Design the sliding bolt that keeps a 12 kg battery in a drone. It slides along x on a flat ledge, z = 0. The seated battery's top lies 0.2 mm lower, its edge at x = −8.3 mm there and −7.5 mm further down, and it arrives from above. A fixed guide covers x = 6 to 25, with a slot 28.5 mm wide and 4.75 mm high, and a tunnel above it for a 6 mm coil spring whose axis is at z = 7.6. From x = 6 to 10 the tunnel is 12 mm wide and reaches up to z = 11, which leaves room for a spring seat on the bolt. The spring pushes the bolt toward the battery with about 7 N when shut and 15 N when open. The battery must push the bolt aside as it drops in, and a gloved thumb must free it. In rough air the battery can pull up with 120 N.

The bolt is a flat nylon slide, 28 mm wide and 4.5 mm thick, whose nose reaches 7.7 mm over the battery's edge. A pull of 120 N acts about 18 mm from the guide, so bending is 2.2 N m over 94.5 mm³, or 23 MPa. Glass-filled nylon takes this and slides without grease.

Three ribs on the nose form steep ramps. The descending battery meets them and wedges the bolt outward; its weight of 118 N easily beats the 15 N spring. A fin 24 mm high gives the thumb something to push.

The same fin meets the guide after 9.5 mm, when the nose clears the battery's widest edge by 1 mm. In the other direction, a head 35 mm wide catches on the guide's outer end, so the spring cannot throw the bolt out. Two small ribs behind the fin keep the spring centred. Everything rises from one flat base, so a plain two-part mould forms it.

CAD program (build123d, mm):

```python
"""Battery latch. A sprung slide: the pack pushes its ramps aside, and it snaps back over the lid. A thumb on the fin frees the pack."""

import math
from build123d import *

DRAFT = 1.5
DEEP_DRAFT = 1
SLIDE_W = 28
SLIDE_T = 4.5
SLIDE_TRAVEL = 9.5
SLIDE_NOSE, SLIDE_FIN, SLIDE_FIN_H, SLIDE_HEAD = -16, (-7, -3.5), 24, (4, 35)
KEEPER_X = (SLIDE_FIN[1] + SLIDE_TRAVEL, 25)
SPRING_D = 6


def sin(a):
    return math.sin(math.radians(a))


def cos(a):
    return math.cos(math.radians(a))


SIDES = (1, -1)


def plate(w, h, r=0, *spots):
    with BuildSketch() as s:
        with Locations(*(spots or [(0, 0)])):
            RectangleRounded(w, h, r) if r else Rectangle(w, h)
    return s.sketch


def span(x0, x1, y0, y1, r=0):
    return plate(abs(x1 - x0), abs(y1 - y0), r, ((x0 + x1) / 2, (y0 + y1) / 2))


def tapered(sketch, z0, z1, angle=DRAFT):
    """The sketch drawn from height z0 to z1, narrowing by the draft angle."""
    base = Plane.XY if z1 > z0 else -Plane.XY
    with BuildPart() as f:
        extrude(sketch, abs(z1 - z0), dir=base.z_dir)
    solids = [s.draft(s.faces().filter_by(Plane.XY, reverse=True), base, angle) if angle else s for s in f.solids()]
    return Pos(0, 0, z0) * Part(solids)


def pad(sketch, z0, z1, draft=DRAFT, on=Pos()):
    add(on * tapered(sketch, z0, z1, draft))


back, front = SLIDE_FIN[1], SLIDE_FIN[0]
ramp = Plane((SLIDE_NOSE, 0, 1.5), z_dir=(-sin(55), 0, cos(55)))
with BuildPart() as p:
    pad(span(SLIDE_NOSE, KEEPER_X[1] + 1, -SLIDE_W / 2, SLIDE_W / 2), 0, SLIDE_T, DEEP_DRAFT)
    pad(plate(*SLIDE_HEAD, 0, (KEEPER_X[1] + SLIDE_HEAD[0] / 2, 0)), 0, SLIDE_T, DEEP_DRAFT)
    pad(span(front, back, -SLIDE_W / 2, SLIDE_W / 2), 0, SLIDE_FIN_H, DEEP_DRAFT)
    pad(plate(front + 1 - SLIDE_NOSE, 3, 0, *[((front + 1 + SLIDE_NOSE) / 2, y) for y in (-10, 0, 10)]), SLIDE_T - 1, SLIDE_FIN_H - 8, DEEP_DRAFT)
    pad(plate(5, 2.4, 0, *[(back + 1, s * (SPRING_D / 2 + 1.5)) for s in SIDES]), SLIDE_T - 1, SLIDE_T + SPRING_D - 1, DEEP_DRAFT)  # the spring's seat
    add(tapered(span(SLIDE_NOSE - 1, front + 0.2, -SLIDE_W, SLIDE_W), 0, SLIDE_FIN_H, 0).split(ramp), mode=Mode.SUBTRACT)

result = p.part
```
